This part joins the hollow legs of a palm-sized boxing robot and carries its hip and gears. Datum in mm: motor axis x = y = 0, floor z = 0, front −y.

- Thigh tops: z 35.7, outer faces x ±14, front wall's inner face y −7.3. Inside, x ±6.6 to ±9.9 is free, but for the upright screws' 3.2 mm bosses, which fill y −4.0 to −0.8 out to x ±8.7.
- Leg screws, 1.4 mm: crosswise at y 2.7, z 33, clamping at x ±9.9; upright at (±7.1, −2.4).
- Hip floor: z 42.4, with 1.4 × 4 screws at (±7.4, −6) and (±11.2, 8.9). Its 3.3 mm collars, 1 deep, surround (7.4, −6) and (−11.2, 8.9).
- Steel gear pins, 1 mm: (4.35, 5.66) from z 37.3 and (−2.04, 8.85) from z 36.8. Gears of radius 5.64 start at z 39.0 and 40.8.
- Levers at x ±10.2 to ±11.4 need y −6.1 to 3.8.
- Loads: 1.4 N sideways on the second pin at z 45.2; 10 N down from the hip.
- Room: x ±15, y −11 to 15, less the corners, where the hip's skirt curves in: at z 38.7 and x ±11.6 it stands at y −8.6.
- 200,000 a year.

Four hip screws, two gear pins and two legs have to keep their places on one piece, so I mould it in ABS as a shallow tray: floor 1.1 mm, rim up to z 38.7.

The lever slots cut deep into the floor near its edges. Ribs 1.2 mm thick beside and behind them carry the load across to the tabs, which hang 5.1 mm into the thighs and take the cross screws. Two pin slides form those holes. A short peg in front of each tab locates the thigh's front wall.

The hip bosses rise to z 42.4 and are tied to rib and rim at their feet. The second pin's boss is 3.2 mm across: 1.4 N × 8.4 mm = 12 N·mm gives about 4 MPa at its foot. The first gear's wheel would touch that boss, so I cut it back to leave 0.2 mm round the teeth. The pins press into bores 0.015 mm under size, with a lead-in.

The model, in CadQuery:

```python
"""Deck. Tray on the leg tops that carries the gear pins and the hip"""

import math
import cadquery as cq

WALL = 1.1
DRAFT = math.tan(math.radians(1))
PIN_GRIP = 0.015
LEAD_IN = 0.3  # chamfer at the mouth of a bore
SMALL_PIN = 1.0
GEAR_PIN_L = (6, 10)
PILOT = 1.1
PILOT_DEPTH = 3.6
SCREW_HOLE = 1.6
BOSS = 3.2
THIGH_SCREW, TAB_X, TAB_W, TAB_END = (2.7, 33), (6.9, 9.9), 4.4, 30.6  # the deck's tab inside the thigh
DECK_SCREW = (7.1, -2.4)
BLADE_X = (10.2, 11.4)
BLADE_BACK = 3.8
MODULE = 0.4
PINION_TEETH = 9
WHEEL_TEETH = 27
RING_TEETH = 54
WHEEL_R = 5.64
STAGE_BIAS, RING_BIAS = 0.06, 0.08  # the pins stand this much into mesh, as the load takes up the bearings' play out of mesh
FIRST_Z = 39.0
SECOND_Z = 40.8
SECOND_BEARING = 103
DECK_Z, DECK_RIM = 35.7, 38.7
DECK = [(3.6, -6.6), (6.2, -8.3), (11.6, -8.3), (14, -6), (14, 8.6), (11.8, 11), (4, 12.4)]  # half outline, flush with the thighs
HIP_FLOOR, DECK_RIB = 42.4, 1.2
HIP_SCREWS = [(7.4, -6), (-11.2, 8.9), (-7.4, -6), (11.2, 8.9)]  # collars under the hip locate it on the first two bosses
BLADE_LEAD_IN = 0.4


def inset(outline, by):
    """The polygon with every edge moved inward: one distance, or one for each edge."""
    edges = list(zip(outline, outline[1:] + outline[:1]))
    turn = math.copysign(1, sum(a[0] * b[1] - b[0] * a[1] for a, b in edges))
    lines = []
    for (a, b), d in zip(edges, by if isinstance(by, list) else [by] * len(edges)):
        nx, ny = turn * (a[1] - b[1]) / math.dist(a, b), turn * (b[0] - a[0]) / math.dist(a, b)
        lines.append((nx, ny, nx * a[0] + ny * a[1] + d))
    return [((c * e - b * f) / (a * e - b * d), (a * f - c * d) / (a * e - b * d)) for (a, b, c), (d, e, f) in zip(lines[-1:] + lines, lines)]


def both(half):
    """A symmetric outline from its +x half."""
    return half + [(-x, y) for x, y in reversed(half)]


def oblong(a0, a1, b0, b1):
    return [(a0, b0), (a1, b0), (a1, b1), (a0, b1)]


def polar(r, angle):
    return (r * math.cos(math.radians(angle)), r * math.sin(math.radians(angle)))


def drafted(outline, *tiers):
    """An outline drawn up through tiers of (height, inset), with flat sides."""
    rings = [[cq.Vector(x, y, z) for x, y in inset(outline, d)] for z, d in tiers]
    skins = [rings[0], rings[-1]]
    for a, b in zip(rings, rings[1:]):
        skins += [[a[k - 1], a[k], b[k], b[k - 1]] for k in range(len(a))]
    faces = [cq.Face.makeFromWires(cq.Wire.makePolygon(p, close=True)) for p in skins]
    return cq.Workplane(obj=cq.Solid.makeSolid(cq.Shell.makeShell(faces)))


def slab(x0, x1, y0, y1, z0, z1):
    return (
        cq.Workplane()
        .box(abs(x1 - x0), abs(y1 - y0), abs(z1 - z0), centered=False)
        .translate((min(x0, x1), min(y0, y1), min(z0, z1)))
    )


def boss(at, top, bottom, d, draft=DRAFT):
    """A round boss, d across at its top and growing by its draft toward its bottom."""
    h = top - bottom
    return cq.Workplane(obj=cq.Solid.makeCone(d / 2, d / 2 + draft * h, h, cq.Vector(*at, top), cq.Vector(0, 0, -1)))


def bore(at, top, bottom, d, lead=LEAD_IN):
    """A round hole with a lead-in at its mouth."""
    hole = cq.Workplane(origin=(*at, bottom)).circle(d / 2).extrude(top - bottom)
    return hole.union(boss(at, top, top - lead, d + 2 * lead, -1))


STAGE = MODULE * (PINION_TEETH + WHEEL_TEETH) / 2 - STAGE_BIAS
SECOND_R = MODULE * (RING_TEETH - PINION_TEETH) / 2 + RING_BIAS
FIRST_BEARING = SECOND_BEARING - math.degrees(math.acos(SECOND_R / 2 / STAGE))
FIRST_AT, SECOND_AT = polar(STAGE, FIRST_BEARING), polar(SECOND_R, SECOND_BEARING)
HIP_TOP = HIP_FLOOR + WALL
FIRST_PIN_Z = HIP_TOP - 0.2 - GEAR_PIN_L[0]

floor = DECK_Z + WALL
edge = BLADE_X[0] - 0.3

deck = drafted(both(DECK), (DECK_Z, 0), (DECK_RIM, -0.15))
deck = deck.cut(drafted(both(DECK), (floor, WALL), (DECK_RIM + 1, WALL - 0.2)))

# ribs beside and behind the levers' slots carry the legs' tabs
for way in (-1, 1):
    deck = deck.union(slab(way * (edge - DECK_RIB), way * edge, DECK[1][1] + 0.5, DECK[5][1] - 0.2, floor, DECK_RIM))
rib_end = DECK[4][0] - 0.8
deck = deck.union(slab(-rib_end, rib_end, BLADE_BACK + 0.4, BLADE_BACK + 0.4 + DECK_RIB, floor, DECK_RIM))

for x, y in HIP_SCREWS:  # each boss fills the corner between rib and rim
    deck = deck.union(boss((x, y), HIP_FLOOR, floor, BOSS))
    deck = deck.union(slab(x, math.copysign(edge - DECK_RIB / 2, x), y, y + math.copysign(BOSS / 2 + 0.1, y), floor, DECK_RIM))

# gear pins, with room for the first wheel
wheel = cq.Workplane(origin=(*FIRST_AT, FIRST_Z - 0.3)).circle(WHEEL_R + 0.2).extrude(HIP_FLOOR - FIRST_Z + 0.3)
deck = (
    deck.union(boss(SECOND_AT, SECOND_Z - 0.1, floor, BOSS))
    .cut(wheel)
    .union(boss(FIRST_AT, FIRST_Z - 0.1, floor, BOSS))
    .cut(bore(FIRST_AT, FIRST_Z - 0.1, FIRST_PIN_Z, SMALL_PIN - PIN_GRIP))
    .cut(bore(SECOND_AT, SECOND_Z - 0.1, floor, SMALL_PIN - PIN_GRIP))
)

# hip screws
deck = deck.cut(cq.Workplane(origin=(0, 0, HIP_FLOOR)).pushPoints(HIP_SCREWS).circle(PILOT / 2).extrude(-PILOT_DEPTH))

# tabs inside the thighs
y, z = THIGH_SCREW
tab = drafted(oblong(*TAB_X, y - TAB_W / 2, y + TAB_W / 2), (TAB_END, LEAD_IN), (TAB_END + LEAD_IN, 0.05), (DECK_Z, 0))
deck = deck.union(tab).union(tab.mirror("YZ"))

# the deck's slots for the levers, with a lead-in below
slot = drafted(
    oblong(edge, BLADE_X[1] + 0.3, -6.6, BLADE_BACK + 0.3),
    (DECK_Z, [-BLADE_LEAD_IN, -BLADE_LEAD_IN, -BLADE_LEAD_IN, 0]),
    (DECK_Z + BLADE_LEAD_IN, 0),
    (floor + 0.1, 0),
)
deck = deck.cut(slot).cut(slot.mirror("YZ"))

# thigh screws
deck = deck.cut(cq.Workplane("YZ").center(y, z).circle(PILOT / 2).extrude(TAB_X[1] + 1, both=True))

for way in (-1, 1):
    deck = deck.union(boss((way * 8, -5.8), DECK_Z, DECK_Z - 1.6, 2.4, -DRAFT))  # locates the front of the thigh
    deck = deck.cut(cq.Workplane(origin=(way * DECK_SCREW[0], DECK_SCREW[1], DECK_Z)).circle(SCREW_HOLE / 2).extrude(WALL))

result = deck
```
